- The rear cross foot of an exercise bike. It is taken off for packing.
- Datum: its middle, at floor level.
- The frame's bracket lies on top, with its underside 67.1 mm above the floor, and wraps the front edge with an inside radius of 20.7 mm. Two M8 carriage bolts, 65 mm to each side, come up from below.
- Round each bolt a welded steel sleeve, 15.9 mm outside, takes the clamping force.
- Two levelling feet with M8 studs screw into blind rivet nuts that need 11 mm holes. Their rubber bases are 58 mm across and 22 mm high.
- A snap-in plastic cap closes each end. Its barb, 5.4 mm across, points down and sits 7 mm in from the tube's end. With the caps, the width may be 600 mm at most.
- Load: about 2,000 N, with a heavy rider sitting far back.
- Indoors, on uneven floors; 20,000 a year.

The bracket's 20.7 mm radius calls for a round edge that nests in it. Flat oval tube of 82.55 x 41.275 x 2 mm in S355 has an edge of 20.6 mm, and its flat top seats the bracket. It is 504 mm long, which leaves room for the caps within 600 mm.

The feet stand 225 mm to each side, near the ends, for the widest stance. Each takes 1,000 N at 160 mm from its bolt: 160 N·m over 4,460 mm³, with the bolt holes taken off, is 36 MPa.

The lower bolt holes are 9 mm square, so they hold the carriage bolts' necks while the nuts are tightened from above. The upper ones are 16 mm round: the sleeve drops through, rests on the lower wall and ends flush with the top. Small holes in the underside near each end catch the caps' barbs. The tube is sawn and drilled, its square holes are broached, and it is powder coated.

CAD program (OpenSCAD, mm):

```openscad
// Rear stabiliser. The origin is the middle of the tube's axis, 46.5 mm above the floor; y points up and z runs along the tube.

$fn = 96;

WALL = 2;
WIDE_TUBE = [82.55, 41.275];
BASE_LENGTH = 504;
FOOT_Y = 225;
REAR_BOLT_Y = 65;
BARB_BACK = 7;
CATCH_HOLE = 6;
NECK = 9;  // square holes for DIN 603 carriage bolts

wide = WIDE_TUBE[0];
deep = WIDE_TUBE[1];
bolt_y = REAR_BOLT_Y;
catch_y = BASE_LENGTH / 2 - BARB_BACK;

module slot(length, diameter) {
    hull()
        for (side = [-1, 1])
            translate([side * (length - diameter) / 2, 0])
                circle(d = diameter);
}

// A length of tube along z
module tube() {
    linear_extrude(BASE_LENGTH, center = true)
        difference() {
            slot(wide, deep);
            slot(wide - 2 * WALL, deep - 2 * WALL);
        }
}

// Holes in the -y wall
module necks() {
    for (z = [-bolt_y, bolt_y])
        translate([0, -deep / 2, z])
            cube([NECK, deep, NECK], center = true);
}

module feet() {
    for (z = [-FOOT_Y, FOOT_Y])
        translate([0, 0, z])
            rotate([90, 0, 0])
                cylinder(h = deep, d = 11);
}

module catches() {
    for (z = [-catch_y, catch_y])
        translate([0, 0, z])
            rotate([90, 0, 0])
                cylinder(h = deep, d = CATCH_HOLE);
}

// Holes in the +y wall
module bolt_access() {
    for (z = [-bolt_y, bolt_y])
        translate([0, 0, z])
            rotate([-90, 0, 0])
                cylinder(h = deep, d = 16);
}

difference() {
    tube();
    necks();
    feet();
    catches();
    bolt_access();
}
```
